This housing joins a robot's elbow to the drive that turns its forearm. Zero is the forearm's axis on the elbow's joint face; z points to the forearm, and y points up when the forearm is level.

- Elbow: M5 threads at radius 83 (0°, ±68°, ±113°) and at (-147, 33) and (-150, -25). A 5 mm dowel stands at radius 83, 15°, and a locating pin with a 6 mm head at (-110, -48). A belt runs just below the face, in an opening of radius 34 round the axis and 27 round (-82, 32), which must be covered.
- Reducer: 90 mm spigot, 115 mm flange seated at z 27, twelve M4 screws on a 102 circle.
- Forearm: its 146 mm collar turns on the axis and ends at z 61. Nothing may stand beyond that. At the joint's zero a 4 mm notch in the collar's rim stands at -20°, and a gauge blade must enter both it and the housing from the front.

Loads are 420 N m in bending and 98 N m of torque. Leaked grease must be visible and drainable. The elbow lifts this mass, so keep it light. Yearly need: 2,000.

The piece has to cover a belt with two centres and carry a round reducer on one of them, which gives a pear shape: a radius of 91 mm round the axis, narrowing to a tail that ends 160 mm out. Low mass and a hollow form suit a sand casting in A356.

The joint rim is 16 mm wide, so the screws at radius 83 run down its middle. Their heads are sunk 11 mm into the front and clamp 50 mm of metal; long screws keep their tension better than short ones.

A web between z 14 and 27 carries the reducer. Its 13 mm thickness holds the 90 mm seat and lets the M4 threads go right through. In front of it a bore of 149 mm leaves 1.5 mm round the turning collar, and the front face ends level with it at z 61. The tail is hollowed from below to within 7 mm of the front, to save weight.

A 5 mm and a 6 mm hole locate the case. Two M8 × 1 ports, at -34° and -90°, show and drain leaked grease.

The part in FreeCAD (millimetres):

```python
"""Gear case. The elbow's joint face, the brief's z = 0, lies at z = CASE_Z (139) here; the axes point the same ways."""

import math
import FreeCAD as App
import Part
from FreeCAD import Vector

DRAFT = math.tan(math.radians(1.5))
CASE_Z = 139
CASE_FACE = 200
CASE_RIM = 16
COLLAR_R = 73


def outline(circles, z, inset=0):
    """The wire at height z of a belt that runs anticlockwise round circles (u, v, r)."""
    wheels = [(Vector(u, v, z), r - inset) for u, v, r in circles]
    ways = []
    for (a, p), (b, q) in zip(wheels, wheels[1:] + wheels[:1]):
        ways.append(math.atan2((b - a).y, (b - a).x) - math.acos((p - q) / (b - a).Length))

    def spot(k, way):
        centre, r = wheels[k]
        return centre + Vector(r * math.cos(way), r * math.sin(way), 0)

    edges = []
    for k in range(len(wheels)):
        turn = (ways[k] - ways[k - 1]) % math.tau
        edges.append(Part.Arc(spot(k, ways[k - 1]), spot(k, ways[k - 1] + turn / 2), spot(k, ways[k])).toShape())
        edges.append(Part.LineSegment(spot(k, ways[k]), spot((k + 1) % len(wheels), ways[k])).toShape())
    return Part.Wire(edges)


def corners(*points):
    """The circles that round the corners (u, v, r) of a convex polygon, anticlockwise."""
    circles = []
    for before, (u, v, r), after in zip(points[-1:] + points[:-1], points, points[1:] + points[:1]):
        here = Vector(u, v, 0)
        a = (Vector(before[0], before[1], 0) - here).normalize()
        b = (Vector(after[0], after[1], 0) - here).normalize()
        centre = here + (a + b) * (r / a.cross(b).Length)
        circles.append((centre.x, centre.y, r))
    return circles


def drafted(circles, start, end, inset=0):
    """A solid from start up to end that draws in away from start."""
    return Part.makeLoft([outline(circles, start, inset), outline(circles, end, inset + (end - start) * DRAFT)], True, True)


def ring(circle, count, start=0):
    return [polar(circle / 2, start + 360 * k / count) for k in range(count)]


def polar(r, angle):
    return r * math.cos(math.radians(angle)), r * math.sin(math.radians(angle))


def upright(at, d, low, high):
    """Like cylinders along z, from low to high."""
    return [Part.makeCylinder(d / 2, high - low, Vector(u, v, low)) for u, v in at]


GEAR_CASE = [(0, 0, 91), (-135, 22, 25), (-135, -22, 25)]
LEAD_IN = 0.5
NOTCH = 4  # width and depth of the zero notches


def zero_notch(z, angle, inner, outer, depth=NOTCH):
    """Each joint has one in either link. At the joint's zero a 4 mm gauge blade enters both."""
    circles = [(*polar(r, angle), NOTCH / 2) for r in (outer, inner)]
    return Part.Face(outline(circles, z - depth)).extrude(Vector(0, 0, depth))


def grease_port(angle, height, depth):
    """A port for a DIN 906 M8 x 1 taper plug."""
    x, y = polar(GEAR_CASE[0][2] + 0.5, angle)
    mouth, inward = Vector(x, y, height), Vector(-x, -y, 0)
    return [Part.makeCylinder(8 / 2, 12, mouth, inward), Part.makeCylinder((8 - 1) / 2, depth + 2, mouth, inward)]


CENTRE = [(0, 0)]
DOWEL = 5
DOWEL_LENGTH = 12
DIAMOND_HEAD = 6
J4_SEAT, CASE_WEB, CASE_BORE = 166, 153, 149
J4_SPIGOT = 90
J4_CASE = ring(102, 12, 15)
CASE_SCREWS = [polar(83, a) for a in (68, 0, 113, -68, -113)] + [(-147, 33), (-150, -25)]
CASE_GRIP = 50
CASE_DOWELS = [polar(83, 15), (-110, -48)]
CASE_PORTS = (-34, -90)  # to look for, and drain, grease that has passed the reducer's seal


def gear_case_skin():
    skin = drafted(GEAR_CASE, CASE_Z, CASE_FACE)
    return skin.makeFillet(2, [e for e in skin.Edges if abs(e.CenterOfMass.z - CASE_FACE) < 0.001])


def reamed(at, d):
    """A reamed hole in the case's floor, with the drilled hole beyond it."""
    deep = CASE_Z + DOWEL_LENGTH / 2
    return upright([at], d, CASE_Z, deep) + upright([at], d - 0.2, CASE_Z, deep + 2)


def gear_case_room():
    room = drafted(GEAR_CASE, CASE_Z - 5, CASE_WEB, CASE_RIM)
    pocket = drafted(corners((-141, -26, 9), (-84, -46, 9), (-84, 46, 9), (-141, 26, 9)), CASE_WEB - 2, CASE_FACE - 7)
    core = Part.makeCone(J4_SPIGOT / 2 - 2.5, J4_SPIGOT / 2 - 3, 20, Vector(0, 0, CASE_WEB - 2))
    return room.fuse(pocket).fuse(core).removeSplitter()


case = gear_case_skin().cut(gear_case_room())

tools = [zero_notch(CASE_FACE, -20, COLLAR_R - 3, GEAR_CASE[0][2] + 3)]

# hub room
tools += upright(CENTRE, CASE_BORE, J4_SEAT, CASE_FACE)

# J4 reducer seat
tools += upright(CENTRE, J4_SPIGOT, CASE_WEB, J4_SEAT)
tools.append(Part.makeCone(J4_SPIGOT / 2, J4_SPIGOT / 2 + LEAD_IN, LEAD_IN, Vector(0, 0, J4_SEAT - LEAD_IN)))

# J4 reducer screws, M4
tools += upright(J4_CASE, 4, CASE_WEB, J4_SEAT)

# screws, M5, and their heads
tools += upright(CASE_SCREWS, 5.5, CASE_Z, CASE_FACE)
tools += upright(CASE_SCREWS, 8.5 + 1, CASE_Z + CASE_GRIP, CASE_FACE)

# dowel and diamond pin's hole
tools += reamed(CASE_DOWELS[0], DOWEL)
tools += reamed(CASE_DOWELS[1], DIAMOND_HEAD)

for angle in CASE_PORTS:
    tools += grease_port(angle, 148, CASE_RIM + 1)

for tool in tools:
    case = case.cut(tool)

result = case.removeSplitter()
Part.show(result)
```
